A robot's lift has a front and a rear shaft that must turn together. A rod on each side links their levers and pulls the front one.

- Pin centres 400 mm apart, both pins 16 mm.
- The front pin must sit fast in the rod. On the rear pin the rod turns by up to 4 degrees in every stroke, dry and without upkeep.
- Pull: 2.9 kN in service, 6.3 kN if the front shaft jams.
- Across the rod, 21 mm are free between the lever's face and a bearing block; the pins' ends need 4 mm of that.
- Between 180 and 370 mm from the front pin, a plate lies 14 mm below the line of centres at its lowest.
- Yearly quantity: 400.

A rod that is only pulled can be a flat bar with two eyes. Laser-cut S355 gives that shape at once; reaming then finishes the bores, and zinc protects the rod.

The front bore is 16 mm, for a pressed pin. The rear one is 18 mm and takes a thin dry bush. Bush pressure sets the thickness: at 12 mm a jam gives 6.3 kN / (16 × 12) = 33 MPa. Steel alone would need much less, and 12 mm still leaves room for the pin's end.

Eyes of 32 mm leave 7 mm round the larger bore, so the weakest section is 14 × 12 mm and sees 37 MPa in a jam. The shank can't keep that width: 16 mm below the centre line would hit the plate at 14. It is 18 mm wide, which clears the plate by 5, and joins the eyes with 10 mm radii.

The part in FreeCAD (millimetres):

```python
"""Tie rod. The origin lies midway between the pin centres; the front pin is at x = -200."""

import math

import FreeCAD as App
import Part
from FreeCAD import Vector

LEAD_IN = 0.5
LUG_Y = 200
PIN_D = 16
PIN_BORE = 18
ARM_EYE = 32
ROD_T = 12
ROD_W = 18
SIDES = (1, -1)
NECK_R = 10


def rims(part, *bores):
    """The edges of its bores of these diameters."""
    return [edge for edge in part.Edges if isinstance(edge.Curve, Part.Circle) and len(edge.Vertexes) == 1 and any(abs(2 * edge.Curve.Radius - d) < 0.01 for d in bores)]


def place(point, i, j):
    """The point in the quadrant with these signs, on the underside of the rod."""
    return Vector(i * point.x, j * point.y, -ROD_T / 2)


# Neck fillet, tangent to the rod's side and to the eye
eye_r = ARM_EYE / 2
eye = Vector(LUG_Y, 0, 0)
neck_y = ROD_W / 2 + NECK_R
neck = Vector(LUG_Y - math.sqrt((eye_r + NECK_R) ** 2 - neck_y ** 2), neck_y, 0)
to_eye = (eye - neck).normalize()
on_side = neck + Vector(0, -NECK_R, 0)
on_eye = neck + to_eye * NECK_R
on_neck = neck + (to_eye + Vector(0, -1, 0)).normalize() * NECK_R
tip = Vector(LUG_Y + eye_r, 0, 0)

# Counterclockwise: a side of the rod, then the eye at its end between two necks
edges = []
for i in SIDES:
    edges.append(Part.LineSegment(place(on_side, -i, -i), place(on_side, i, -i)).toShape())
    edges.append(Part.Arc(place(on_side, i, -i), place(on_neck, i, -i), place(on_eye, i, -i)).toShape())
    edges.append(Part.Arc(place(on_eye, i, -i), place(tip, i, i), place(on_eye, i, i)).toShape())
    edges.append(Part.Arc(place(on_eye, i, i), place(on_neck, i, i), place(on_side, i, i)).toShape())

outline = Part.Wire(edges)
rod = Part.Face(outline).extrude(Vector(0, 0, ROD_T))

for x, d in ((-LUG_Y, PIN_D), (LUG_Y, PIN_BORE)):
    rod = rod.cut(Part.makeCylinder(d / 2, ROD_T + 2, Vector(x, 0, -ROD_T / 2 - 1)))
rod = rod.makeChamfer(LEAD_IN, rims(rod, PIN_D, PIN_BORE))

result = rod
Part.show(result)
```
